A small vacuum pump limits its vacuum by letting room air in through a spring-loaded valve. Design the valve's fixed housing. Datum: the shoulder that seats on the pump's filter box; outward is positive.

- Box: G1/2 tapped hole 12 mm deep, sealed by a fibre ring 21 × 26 × 1.5 mm under the shoulder.
- Poppet: flat disc 17 mm across, pressed outward against the housing's inner end at −12. The vacuum must act on a 14 mm circle.
- Spindle on the axis: M8 left-hand, with a 10 mm collar whose outer face rests at 11.5 and must stop at 14. It moves 5 mm inward from rest. Its stem is 6 mm.
- Knob: its foot rests at 29 and must stop at 24. Its skirt, 39 mm inside, passes over the housing's outer 5 mm.
- An M5 nylon-tipped screw must press on the spindle's thread from the side.
- Air to pass: up to 18 m³/h.
- Dry indoor air; 4,000 a year.

Nearly every feature lies on one axis, so the housing is turned from 28 mm hexagon brass bar. The flats take a spanner and the shoulder covers the 26 mm sealing ring. Brass cuts cleanly and runs well against a steel spindle.

A 14 mm bore runs from the inner end to 14 mm beyond the shoulder. Its mouth is the poppet's seat, and its end stops the collar. The last 10 mm is threaded M8 left-hand, and the outer face at 24 mm stops the knob. Across its corners the hexagon measures 32 mm, which clears the knob's skirt.

Air enters through an 8 mm hole drilled right across at 7 mm, so there are two openings of 50 mm² each. At 18 m³/h, 5 litres a second through 100 mm² flows at 50 m/s, a velocity head of 15 mbar. Sharp-edged drilled holes pass only about 0.7 of the ideal flow, so they cost about 15 / 0.7² = 31 mbar. The M5 hole for the drag screw is at 19 mm, in the middle of the M8 thread.

CAD program (build123d, mm):

```python
"""Regulator body."""

from math import sqrt
from build123d import *

ON = (Align.CENTER, Align.CENTER, Align.MIN)
UNDER = (Align.CENTER, Align.CENTER, Align.MAX)
CUT = Mode.SUBTRACT
M5 = (5, 0.8, 4.2)
M8 = (8, 1.25, 6.8)
G12 = (20.955, 1.814, 19)
REG_HEX, REG_L, REG_THREAD, REG_BORE, REG_ROOM, BLEED_D, BLEED_Z = 28, 24, 12, 14, 14, 8, 7
DRAG_Z = 19


def turned(*profile):
    """A solid of revolution about z, from (radius, z) corners."""
    with BuildPart() as solid:
        with BuildSketch(Plane.XZ):
            Polygon(*profile, align=None)
        revolve(axis=Axis.Z)
    return solid.part


def stud(thread, length):
    """A turned male thread below z = 0, with its relief and lead."""
    r, pitch = thread[0] / 2, thread[1]
    root = r - 0.7 * pitch
    return turned((0, 0), (0, -length), (root, -length), (r, 0.7 * pitch - length), (r, -relief(thread)), (root, -relief(thread)), (root, 0))


def relief(thread):
    return 3 if thread[1] > 1.3 else 2


def hexagon(flats, height):
    with BuildPart() as prism:
        with BuildSketch():
            RegularPolygon(flats / 2, 6, major_radius=False)
        extrude(amount=height)
        Cone(flats * 0.48 + height * sqrt(3), flats * 0.48, height, align=ON, mode=Mode.INTERSECT)
    return prism.part


with BuildPart() as body:
    add(hexagon(REG_HEX, REG_L))
    add(stud(G12, REG_THREAD))
    with Locations((0, 0, REG_ROOM)):
        Cylinder(REG_BORE / 2, REG_ROOM + REG_THREAD, align=UNDER, mode=CUT)
    Hole(M8[0] / 2)
    with Locations(Plane((0, 0, BLEED_Z), z_dir=(0, 1, 0))):
        Hole(BLEED_D / 2)
    with Locations(Plane((0, 0, DRAG_Z), z_dir=(0, 1, 0))):
        Cylinder(M5[0] / 2, REG_HEX, align=ON, mode=CUT)

result = body.part
```
